- Holds the horizontal shaft on which a grinder's drill holder tilts.
- Datum: swivel axis on the top face of the disc below; y points away from the operator, z up.
- Disc: flat to radius 46; M8 screws enter from below by 13.5 mm at (-12.5, 36) and (-31.5, 24). A 6 mm key stands 2.5 proud, 25 long in y, centred at (-22, 28.5).
- Keep clear: M12 bolt head and 24 mm washer on the swivel axis.
- Shaft: 15.95 mm, along y at x -54, z 95. A friction ring, 35 to 45 mm diameter, bears at y 39; the journal ends 33 mm behind that. A 30 mm washer bears at the back.
- A 5 mm stop pin, 11 mm deep, sits 13 mm from the shaft axis at 200° (from x, toward z). A tilt scale 46.6 mm across needs a fixed mark above it.
- Loads: 1,100 N squeeze along the shaft; 6 N m about it; 100 N sideways at shaft height.
- 300 a year, in abrasive dust.

The shaft stands up and to one side of the fixing screws, so the piece is a leaning post with a foot. Grey iron, sand cast with 1.5° draft, gives this shape with little machining. The sole and both faces of the head are milled.

The head is 34 mm thick. That is 1 mm more than the journal, so the rear washer presses on iron and not on the shaft's step. The neck is about 22 x 34 mm. The sideways load bends it with 100 N x 65 mm, and the 6 N m about the shaft adds to that in the same plane. Together they make 12.5 N m, or roughly 4.6 MPa, so stiffness rather than strength sets its size.

The foot reaches forward over the key and screws and stops short of the swivel bolt. Its keyway is 2.8 mm deep and open at the front. The head rises to a rounded gable about 28 mm above the shaft's axis, which gives room for a milled mark just outside the scale.

The model, in FreeCAD:

```python
"""Bracket."""

import FreeCAD as App
import Part
from FreeCAD import Vector
from math import cos, radians, sin, tan

PITCH = {3: 0.5, 4: 0.7, 5: 0.8, 6: 1, 8: 1.25, 10: 1.5, 12: 1.75, 14: 2}
TAP_DRILL = {3: 2.5, 4: 3.3, 5: 4.2, 6: 5, 8: 6.8, 10: 8.5, 12: 10.2, 14: 12}
DRAFT, STOCK = 1.5, 2.5  # of the castings
PIN_D = 5
PIN_DEPTH = 11
TICK_DEPTH = 0.3
MARK_W = 1
BRACKET_SCREWS = [(-12.5, 36), (-31.5, 24)]
BRACKET_TAP = 15.5
BRACKET_KEY_AT = (-22, 28.5)
BRACKET_KEY_L = 25
KEY_IN_BRACKET = 2.8
ROCK_X, ROCK_Z, HEAD_Y, HEAD_T, HEAD_W, GABLE, HEAD_CUT_Z, BRACKET_TOE = -54, 95, 39, 34, 48, 32, 26, 22
SHAFT_D = 16
SHAFT_FLANGE_D = 45
ROCK_PIN = (13, 200)
RELIEF_MARK = 90
KEYWAY_W = 6.05


def polar(r, angle):
    return Vector(r * cos(radians(angle)), 0, r * sin(radians(angle)))


def span(x0, x1, y0, y1, z0, z1):
    return Part.makeBox(x1 - x0, y1 - y0, z1 - z0, Vector(x0, y0, z0))


def turned(profile, at, way):
    """A body of revolution about z from (radius, z) points, placed at a point with its z pointing that way."""
    points = [Vector(r, 0, z) for r, z in profile]
    body = Part.Face(Part.makePolygon(points + points[:1])).revolve(Vector(0, 0, 0), Vector(0, 0, 1), 360)
    body.Placement = App.Placement(at, App.Rotation(Vector(0, 0, 1), way))
    return body


def drilled(d, depth, at, way):
    """A drilled hole from z = 0 down, with the drill's point."""
    return turned([(0, 0), (0, -depth - 0.3 * d), (d / 2, -depth), (d / 2, 0)], at, way)


def tapped(d, depth, at, way):
    """A thread from z = 0 down, in a hole drilled three pitches deeper."""
    r, drill = TAP_DRILL[d] / 2, depth + 3 * PITCH[d]
    return turned([(0, 0), (0, -drill - 0.6 * r), (r, -drill), (r, -depth), (d / 2, -depth), (d / 2, 0)], at, way)


def slot(start, end, width, depth):
    """A slot between the centres of its round ends, extruded along the vector depth."""
    along = (end - start).normalize() * (width / 2)
    side = along.cross(depth).normalize() * (width / 2)
    edges = [
        Part.LineSegment(start + side, end + side),
        Part.Arc(end + side, end + along, end - side),
        Part.LineSegment(end - side, start - side),
        Part.Arc(start - side, start - along, start + side),
    ]
    return Part.Face(Part.Wire([e.toShape() for e in edges])).extrude(depth)


def inset(corners, d):
    """Counterclockwise (x, z, radius) corners moved inward by d, with concentric roundings."""
    result = []
    for i, (x, z, r) in enumerate(corners):
        x0, z0, _ = corners[i - 1]
        x1, z1, _ = corners[(i + 1) % len(corners)]
        a = Vector(x - x0, 0, z - z0).normalize()
        b = Vector(x1 - x, 0, z1 - z).normalize()
        k = d / (1 + a.dot(b))
        if r:
            convex = a.x * b.z - a.z * b.x > 0
            r += -d if convex else d
        result.append((x - k * (a.z + b.z), z + k * (a.x + b.x), r))
    return result


def rounded(corners, y):
    """The closed wire through (x, z, radius) corners at y."""
    points = [Vector(x, y, z) for x, z, _ in corners]
    arcs = []
    for i, p in enumerate(points):
        r = corners[i][2]
        if r:
            a = (points[i - 1] - p).normalize()
            b = (points[(i + 1) % len(points)] - p).normalize()
            half = a.getAngle(b) / 2
            middle = p + (a + b).normalize() * (r / sin(half) - r)
            arcs.append((p + a * (r / tan(half)), middle, p + b * (r / tan(half))))
        else:
            arcs.append((p, p, p))
    edges = []
    for i, (start, middle, end) in enumerate(arcs):
        if corners[i][2]:
            edges.append(Part.Arc(start, middle, end).toShape())
        edges.append(Part.LineSegment(end, arcs[(i + 1) % len(arcs)][0]).toShape())
    return Part.Wire(edges)


def tapered(corners, y, length):
    """A sharp-cornered prism from y toward the front, narrowing by the draft."""
    back = [Vector(x, y, z) for x, z, _ in corners]
    front = [Vector(x, y - length, z) for x, z, _ in inset(corners, length * tan(radians(DRAFT)))]
    outlines = [back, front]
    for i in range(len(back)):
        outlines.append([back[i - 1], back[i], front[i], front[i - 1]])
    faces = [Part.Face(Part.makePolygon(points + points[:1])) for points in outlines]
    return Part.Solid(Part.Shell(faces))


def bracket_casting():
    """As cast, with stock on the sole and on both faces of the head."""
    left, right, eaves = ROCK_X - HEAD_W / 2, ROCK_X + HEAD_W / 2, ROCK_Z + GABLE - HEAD_W / 2
    length = HEAD_T + 2 * STOCK
    outline = [(-44, -4), (0, -4), (0, 18), (right + 5, 36), (right, 55), (right, eaves), (ROCK_X, ROCK_Z + GABLE), (left, eaves), (left, 66), (-44, 25)]
    corners = [(x, z, 7 if z > 1 else 0) for x, z in outline]
    back = rounded(corners, HEAD_Y + HEAD_T + STOCK)
    front = rounded(inset(corners, length * tan(radians(DRAFT))), HEAD_Y - STOCK)
    head = Part.makeLoft([back, front], True)
    # the foot reaches forward over the disc
    outline = [(-42, -STOCK), (-4, -STOCK), (-4, 16), (-11, 24), (-38, 24), (-42, 20)]
    foot = tapered([(x, z, 0) for x, z in outline], HEAD_Y - STOCK, BRACKET_TOE)
    return head.fuse(foot)


KEYWAY_TOE = 8  # runs the keyway out toward the front

body = (
    bracket_casting()
    .cut(span(-90, 10, 0, 90, -5, 0))
    .cut(span(-90, 10, HEAD_Y + HEAD_T, 90, 0, 140))
    .cut(span(-90, 10, 0, HEAD_Y, HEAD_CUT_Z, 140))
)

rock = Vector(ROCK_X, HEAD_Y, ROCK_Z)
reach = HEAD_T + 5
body = body.cut(Part.makeCylinder(SHAFT_D / 2, 2 * reach, rock - Vector(0, reach, 0), Vector(0, 1, 0)))
body = body.cut(
    slot(
        rock + polar(SHAFT_FLANGE_D / 2, RELIEF_MARK),
        rock + polar(GABLE, RELIEF_MARK),
        MARK_W,
        Vector(0, TICK_DEPTH, 0),
    )
)
body = body.cut(drilled(PIN_D, PIN_DEPTH, rock + polar(*ROCK_PIN), Vector(0, -1, 0)))

for x, y in BRACKET_SCREWS:
    body = body.cut(tapped(8, BRACKET_TAP, Vector(x, y, 0), Vector(0, 0, -1)))

middle = Vector(BRACKET_KEY_AT[0], BRACKET_KEY_AT[1] - KEYWAY_TOE / 2, 0)
half = Vector(0, (BRACKET_KEY_L + 0.2 + KEYWAY_TOE - KEYWAY_W) / 2, 0)
keyway = slot(middle - half, middle + half, KEYWAY_W, Vector(0, 0, KEY_IN_BRACKET))

result = body.cut(keyway)
Part.show(result)
```
